- Steadies the upper half of a tall tank housing against a rail on the robot's right wall. The housing's foot carries its weight.
- Positions from the robot's middle and the floor: x right, y rear, z up, mm. Left and right are as seen from the robot's front.
- Housing: flat side face at x 137, reaching forward to y −45, with M4 nuts behind it at y −28 and −12, z 646.
- Rail: flat top at z 623, x 163 to 209, ending at y 4, with M4 nuts at x 186, y −120 and −60.
- A trim strip stands at x 199.6 from y 10 rearward.
- Load: about 15 N fore and aft, this side's half of the full housing's inertia in an emergency stop.
- Germicidal lamps shine on it.
- One per robot, 100 a year.

The two faces to be joined are square to each other and 26 mm apart, so one sheet with three flat areas can reach both. I laser-cut and bend it from 1.52 mm steel and powder coat it; UV doesn't harm the metal, but it chalks the coat in time, which must then be renewed before the steel rusts.

A flange 31 mm wide lies on the rail. At the rail's rear end it turns up into a cross web, which runs inward to the housing and turns forward along its side. That last flange is 29 mm high and takes the housing's two screws. It starts 8 mm above the rail's top, as does the web's inward part. That keeps the web clear of the rail flange's bend, which reaches 3 mm up, so the sheet doesn't tear where that bend ends.

The web is weakest where it leaves the rail flange, 30 mm from the housing: 15 × 30 = 450 N mm on 29 × 1.52²/6 = 11 mm³, or 40 MPa. All four holes are 4.5 mm, which gives the M4 screws play for the sheet's bending tolerance.

CAD program (FreeCAD, mm):

```python
"""Right bracket."""

import FreeCAD as App
import Part
from FreeCAD import Vector

SIDES = (-1, 1)
THIN, MEDIUM = 1.52, 1.9  # stock sheet
CLEAR = {3: 3.4, 4: 4.5, 5: 5.5, 6: 6.6}
HOOP_H = 15
HOOP_X = 218.5
LINING_X = HOOP_X - HOOP_H / 2 - MEDIUM
RAIL_X, RAIL_Y, RAIL_Z = 163, (-164, 4), (578, 623)
BRACKET_SCREW_Y = (-120, -60)
BRACKET_X = 198
RAIL_MID = (RAIL_X + LINING_X) / 2
HOUSING_X = 137
CLAMP_Y = -20
CLAMP_W = 40
CLAMP_SCREW = 8
CLAMP_SCREW_Z = 646


def rod(start, way, d, length):
    """A cylinder from a point along a direction."""
    return Part.makeCylinder(d / 2, length, start, way)


UP = Vector(0, 0, 1)
RIGHT = Vector(1, 0, 0)


def folded(path, t):
    """The section of a sheet with one square bend: path is the outer face, and the metal lies inside the bend."""
    start, corner, end = path
    a = (corner - start).normalize()
    b = (end - corner).normalize()
    radius = t
    outer = radius + t
    centre = corner + (b - a) * outer
    middle = (a - b).normalize()

    near = [centre - b * outer, centre + middle * outer, centre + a * outer]
    far = [centre + a * radius, centre + middle * radius, centre - b * radius]
    edges = [
        Part.LineSegment(start, near[0]),
        Part.Arc(*near),
        Part.LineSegment(near[2], end),
        Part.LineSegment(end, end - a * t),
        Part.LineSegment(end - a * t, far[0]),
        Part.Arc(*far),
        Part.LineSegment(far[2], start + b * t),
        Part.LineSegment(start + b * t, start),
    ]
    return Part.Face(Part.Wire([e.toShape() for e in edges]))


rear, top = RAIL_Y[1], CLAMP_SCREW_Z + 14

x0 = RAIL_X + 4
foot = folded([
    Vector(x0, BRACKET_SCREW_Y[0] - 14, RAIL_Z[1]),
    Vector(x0, rear, RAIL_Z[1]),
    Vector(x0, rear, top),
], THIN).extrude(Vector(BRACKET_X - x0, 0, 0))

z0 = RAIL_Z[1] + 8
arm = folded([
    Vector(x0, rear, z0),
    Vector(HOUSING_X, rear, z0),
    Vector(HOUSING_X, CLAMP_Y - CLAMP_W / 2, z0),
], THIN).extrude(Vector(0, 0, top - z0))

bracket = foot.fuse(arm).removeSplitter()
for y in BRACKET_SCREW_Y:
    bracket = bracket.cut(rod(Vector(RAIL_MID, y, RAIL_Z[1]), UP, CLEAR[4], THIN))
for sy in SIDES:
    bracket = bracket.cut(rod(Vector(HOUSING_X, CLAMP_Y + sy * CLAMP_SCREW, CLAMP_SCREW_Z), RIGHT, CLEAR[4], THIN))

result = bracket
Part.show(result)
```
